Design the piece that joins a removable 420 mm sample carousel to its drive spindle. Take the spindle's top face as zero: it is 34 mm across, with three evenly spaced M4 threads on a 22 mm circle and, on the same circle midway between two of them, a 4 mm dowel standing 6 mm proud. The carousel's lower plate is 6 mm thick, rests at +3 mm, and has a 40.2 mm centre hole and an 8.2 mm hole 60 mm from the axis, on the dowel's side, for a bought drive pin with a 5 mm shank. A hand knob with a 41 mm recess, 11 mm deep from the plate's top, is drawn down by an M6 stud on the axis. Below, a fixed 44 mm collar ends at -4 mm and the deck lies at -8 mm. A finger may press 20 N at 207 mm radius, the drive gives up to 1.5 N m, and chemicals drip here. Yearly need: 100.

The user drops the carousel on by hand, so this part has to catch it, centre it and then hold it flat. It is turned from 6061 aluminium, milled for the screw seats, and anodised against drips.

The face is 160 mm across. A 20 N press at 207 mm then needs only 20 x 127 / 80 = 32 N of clamping at the axis, which a hand-tightened M6 gives easily. The 40 mm boss is 16 mm high. Its upper 11 mm tapers to 32 mm, so it catches a plate 4 mm off centre; the straight 5 mm below does the centring.

The spindle's rim centres the hub in a 34.05 mm recess. The dowel only clocks it, so its hole is a slot pointing at the axis. Three screws lie in 7.5 mm counterbores, clear of the knob; the dowel ends in its slot, 1 mm below the floor of a fourth. A 47 mm recess underneath drops over the fixed collar and keeps spills from the bearings.

The model, in CadQuery:

```python
"""Hub. The spindle's top face, the brief's zero, lies at z = 158 here; z points up."""

import cadquery as cq

PITCH = {3: 0.5, 4: 0.7, 5: 0.8, 6: 1, 8: 1.25}
CLEAR = {3: 3.4, 4: 4.5, 5: 5.5}
EDGE = 0.3  # lead-in on turned pieces and seats, and the break of cut edges that a hand meets
DOWEL_FIT = 0.02  # a dowel's holes are reamed so much smaller where it is pressed in, and so much larger where it slips
DOWEL_FLOAT = 0.2  # the dowel slips into a slot, which takes up so much of its distance from the axis each way
LOWER_Z = 161
SPINDLE_TOP = 158
HUB_D, HUB_BOSS, HUB_PCD, HUB_SEAT, HUB_SEAT_D, HUB_DOWEL = 160, 40, 22, 165, 7.5, 4
BOSS_TOP, BOSS_NOSE = 177, (32, 11)  # the cone that catches the carousel: its tip's diameter and its length
PIN_R = 60
PIN_SHANK = 5
STUD_THREAD = 12.5
HUB = (151.5, (47, 155), (34.05, SPINDLE_TOP))  # the underside, then the diameter and end of each step of the bore

HUB_DOWEL_AT, PIN_AT = (0, -HUB_PCD / 2), (0, -PIN_R)  # the dowel's slot in the boss points to the pin, and is the index mark

tip, length = BOSS_NOSE
bottom, (recess_d, recess_top), (bore_d, bore_top) = HUB

body = (
    cq.Workplane("XZ")
    .polyline([
        (recess_d / 2 + EDGE, bottom),
        (HUB_D / 2 - EDGE, bottom),
        (HUB_D / 2, bottom + EDGE),
        (HUB_D / 2, LOWER_Z - EDGE),
        (HUB_D / 2 - EDGE, LOWER_Z),
        (HUB_BOSS / 2, LOWER_Z),
        (HUB_BOSS / 2, BOSS_TOP - length),
        (tip / 2, BOSS_TOP),
        (0, BOSS_TOP),
        (0, bore_top),
        (bore_d / 2, bore_top),
        (bore_d / 2, recess_top + EDGE),
        (bore_d / 2 + EDGE, recess_top),
        (recess_d / 2, recess_top),
        (recess_d / 2, bottom + EDGE),
    ])
    .close()
    .revolve(360, (0, 0), (0, 1))
)

top = cq.Workplane("XY", origin=(0, 0, BOSS_TOP))
seat = cq.Workplane("XY", origin=(0, 0, HUB_SEAT))

# screws, and the dowel's slot: the spindle centres the hub, and the dowel only clocks it
body = body.cut(
    top.polarArray(HUB_PCD / 2, 90, 360, 3)
    .circle(HUB_SEAT_D / 2)
    .extrude(HUB_SEAT - BOSS_TOP)
)
body = body.cut(
    seat.polarArray(HUB_PCD / 2, 90, 360, 3)
    .circle(CLEAR[4] / 2)
    .extrude(SPINDLE_TOP - HUB_SEAT)
)
body = body.cut(
    top.center(*HUB_DOWEL_AT).circle(HUB_SEAT_D / 2).extrude(HUB_SEAT - BOSS_TOP)
)
body = body.cut(
    seat.center(*HUB_DOWEL_AT)
    .slot2D(2 * DOWEL_FLOAT + HUB_DOWEL + DOWEL_FIT, HUB_DOWEL + DOWEL_FIT, 90)
    .extrude(SPINDLE_TOP - HUB_SEAT)
)

# blind thread, drilled three pitches deeper
body = body.cut(top.circle(6 / 2).extrude(-STUD_THREAD))
body = body.cut(top.circle((6 - PITCH[6]) / 2).extrude(-(STUD_THREAD + 3 * PITCH[6])))

# index pin
body = body.cut(
    cq.Workplane("XY", origin=(*PIN_AT, LOWER_Z))
    .circle((PIN_SHANK - DOWEL_FIT) / 2)
    .extrude(bottom - LOWER_Z)
)

result = body
```
